The cables of a welding robot plug into a steel box. Its rear end needs a rim that holds a removable connector plate. Positions are from the middle of the box, across and up.

- The box is hollow section, 180 × 160 mm outside, 5 mm wall, corner radius 10 mm.
- The connector plate is 6 mm thick and 180 mm wide, reaches from −53 to +80 up, and is held by four M5 × 12 screws at ±76 across, −43 and +66 up.
- These are fixed to the plate and must pass inward with it: a socket barrel of 52 mm at (−38, 36), and a circuit board 110 × 56 mm centred at (0, −16).
- Someone may pull on a cable with 200 N.
- Dusty hall; 50 pieces a year.

The rim has to let the socket and the board through, hold the screws, and leave no opening that the plate doesn't cover. The socket reaches 64 mm to one side and 62 mm up, and the board 44 mm down. A window 136 mm wide, from −47 to +63, passes both with at least 1 mm to spare, and the plate laps its lower edge by 6 mm.

The outline follows the box, 180 × 160 mm with 10 mm corners, so it can be welded on all round. The screws lie in the 22 mm side bars.

I cut it by laser from 6 mm S235. An M5 × 12 screw goes through the 6 mm plate and fills the 6 mm thread here, more than one diameter, so no nuts have to be held inside the box. A pull of 200 N is little for four such screws. The threads are tapped before welding and the piece is tumbled to take the burr off the window, where cables pass.

CAD program (FreeCAD, mm):

```python
"""Box frame."""

import FreeCAD as App
import Part
from FreeCAD import Vector


def grid(us, vs):
    return [(u, v) for u in us for v in vs]


def both(*values):
    return [sign * value for value in values for sign in (-1, 1)]


def slab(length, width, height, radius, y=0):
    """A rectangle with round corners, extruded along z."""
    box = Part.makeBox(length, width, height, Vector(-length / 2, y - width / 2, 0))
    corners = [e for e in box.Edges if e.BoundBox.ZLength > height / 2]
    return box.makeFillet(radius, corners)


CONN = (180, 160)
CONN_T = 6
PLATE_SCREWS = grid(both(76), (-43, 66))
SCREW_D = 5
FRAME_ENDS = (-47, 63)


def make_box_frame():
    outline = slab(*CONN, CONN_T, 10)
    opening = slab(CONN[0] - 44, FRAME_ENDS[1] - FRAME_ENDS[0], CONN_T, 8, sum(FRAME_ENDS) / 2)
    holes = [Part.makeCylinder(SCREW_D / 2, CONN_T, Vector(x, y, 0)) for x, y in PLATE_SCREWS]
    return outline.cut([opening, *holes])


result = make_box_frame()
Part.show(result)
```
